A rubber track needs rollers to press its ground run down between the end wheels. Datum: the axle's centre, on the track's middle plane.

The track's running face lies 65 mm below it. Two rows of guide horns stand 28 mm up from that face, their inner faces 27 mm apart. The roller also passes through a slot 29 mm wide, 43 to 47 mm above the axle. The beam's walls are 33 mm to either side.

The axle is fixed. A collar on it sets two sealed 20 x 47 x 14 bearings with their inner faces 4 mm either side of the middle. Spacers 28 mm across run from the bearings to the walls.

Loads: 2,400 N radially, when one stone carries half the machine with shock, and 460 N sideways from the horns across a slope. Speed is about 160 rpm, in mud and grit. Make 2,400 a year.

The wheel has to be cheap, hard-wearing and stiff sideways. Cast iron from a sand mould suits 2,400 a year, because the pattern is simple and only the bore and the tread need turning.

The tread is 130 mm across and 24 mm wide, which leaves 1.5 mm to the horns on each side and 2.5 mm in the slot. The horn tips come within 37 mm of the axle, so the hub is about 60 mm across and clears them by some 7 mm.

A 7 mm web joins hub and rim. The side load bends it with 460 N × 34 mm; over a width of about 60 mm that is 32 MPa. Hub and rim taper away from the middle plane, so the pattern draws both ways.

The bore is straight, 0.02 mm under the bearings' 47 mm, and is turned in one pass. The axle's collar locates the bearings, so the wheel needs no inner shoulder. A circlip groove outside each bearing holds the wheel. The hub is 48 mm long, which leaves about 4 mm of iron beyond each groove.

The part in CadQuery (millimetres):

```python
"""Roller."""

import cadquery as cq

TIGHT = 0.02
ROLLER_R = 65
WHEEL_W = 24
HUB_R, HUB_HALF, WHEEL_BEARING, AXLE_COLLAR = 30, 24, (20, 47, 14), (26, 8)  # 6204

WHEEL_CLIP = (49.5, 1.85, 1.75)
CLIP_Z = AXLE_COLLAR[1] / 2 + WHEEL_BEARING[2]


def wheel_section(radius):
    """Tread, dished web and hub with its bore and circlip groove, above the middle plane."""
    bore, half = (WHEEL_BEARING[1] - TIGHT) / 2, WHEEL_W / 2
    groove, wide, _ = WHEEL_CLIP
    return [(radius, half - 1.5), (radius - 1.5, half), (radius - 7, half), (radius - 10, 3.5), (HUB_R + 1, 3.5), (HUB_R, HUB_HALF), (bore + 0.5, HUB_HALF), (bore, HUB_HALF - 0.5),
            (bore, CLIP_Z + wide), (groove / 2, CLIP_Z + wide), (groove / 2, CLIP_Z), (bore, CLIP_Z)]


def mirrored(half):
    return half + [(r, -z) for r, z in reversed(half)]


wheel = (
    cq.Workplane("XZ")
    .polyline(mirrored(wheel_section(ROLLER_R)))
    .close()
    .revolve(360, (0, 0, 0), (0, 1, 0))
)

# web to tread, then web to hub
for radius, size in [(ROLLER_R - 10, 3), (HUB_R + 1, 4)]:
    wheel = (
        wheel.edges("%CIRCLE")
        .filter(lambda e: abs(e.radius() - radius) < 1e-3)
        .fillet(size)
    )

result = wheel
```
